At the tip of a crane's arm a rope turns from level to straight down. Design the side wall that carries the sheave's axle; one stands on each side, 100 mm apart, and we use 400 a year.

From the axle's centre, x outward and z up:
- axle 14.98 mm; sheave 110 mm across; rope leaves at x = 50
- arm: steel box 100 wide, from z = -185 to -65, ending at x = -100
- front plate between the walls: x = 57 to 63, z = -16 to 42
- shelf between the walls: z = -64 to -58, from x = -30, ending in a 108 mm disc about x = 50 that must stand free in front
- rope keeper strap across the top: x = -24 to 0, underside at z = 57

At proof load the rope presses on the axle with 1.44 kN, down and back. Parts are painted after joining.

Each wall takes half of 1.44 kN. On a 15 mm axle and 6 mm of plate that is 8 MPa, so the outline is set by what has to be joined, not by strength. Laser-cut S235, welded to the arm, gives any outline without a tool.

The plate laps the arm's side by 98 mm. Its top edge is level at z = 57, where the keeper lies 2 mm over the sheave's rim, and then slopes down to the arm. The front edge is at x = 63, flush with the front plate. From there the lower edge runs back and down, crossing the shelf's height at about x = 22, so the disc stands free.

The axle hole is 15.3 mm, which leaves room for paint. Corners are rounded by 3 to 20 mm.

The model, in OpenSCAD:

```openscad
// Nose cheek, lying flat: the axle's centre is the origin, and the brief's z runs along y.

$fn = 96;
eps = 0.01;

OUTER_REACH = 1500;
ROPE_D = 5;
ROPE_Z = 2730;
THIN = 6;
OUTER_H = 120;
OUTER_Z = 2495;
OUTER_TOP = OUTER_Z + OUTER_H;
TIP_SHEAVE = [110, 95, 24, 35, 22];
TIP_R = (TIP_SHEAVE[1] + ROPE_D) / 2;
TIP_X = OUTER_REACH - TIP_R;
TIP_Z = ROPE_Z - TIP_R;
NOSE_BACK = 1252;
NOSE_HEEL = 1383;
NOSE_RIDGE = 1372;
NOSE_FRONT = 1513;
NOSE_CHIN = 2678;
NOSE_TOP = 2737;
TIP_PIN_D = 15;

function xy(c) = [c[0], c[1]];
function unit(v) = v / norm(v);

// The arc that rounds convex corner p, between its neighbours, counter-clockwise.
function corner_arc(before, p, after, r, steps = $fn / 4) =
    let (
        a = unit(before - p),
        b = unit(after - p),
        half = acos(a * b) / 2,
        centre = p + unit(a + b) * r / sin(half),
        start = atan2(a[0], -a[1]),
        sweep = 180 - 2 * half
    )
    [for (i = [0:steps])
        let (t = start + sweep * i / steps)
        centre + r * [cos(t), sin(t)]];

// A convex polygon; the third number rounds that corner.
module outline(corners) {
    n = len(corners);
    polygon([
        for (i = [0:n - 1])
            each corner_arc(
                xy(corners[(i + n - 1) % n]),
                xy(corners[i]),
                xy(corners[(i + 1) % n]),
                corners[i][2]
            )
    ]);
}

corners = [
    [NOSE_BACK, OUTER_Z - 3, 3],
    [NOSE_HEEL, OUTER_Z - 3, 8],
    [NOSE_FRONT, NOSE_CHIN, 12],
    [NOSE_FRONT, NOSE_TOP, 16],
    [NOSE_RIDGE, NOSE_TOP, 20],
    [NOSE_BACK, OUTER_TOP - 3, 3]
];

difference() {
    linear_extrude(THIN)
        outline([for (c = corners) [c[0] - TIP_X, c[1] - TIP_Z, c[2]]]);
    translate([0, 0, -eps])
        cylinder(d = TIP_PIN_D + 0.3, h = THIN + 2 * eps);
}
```
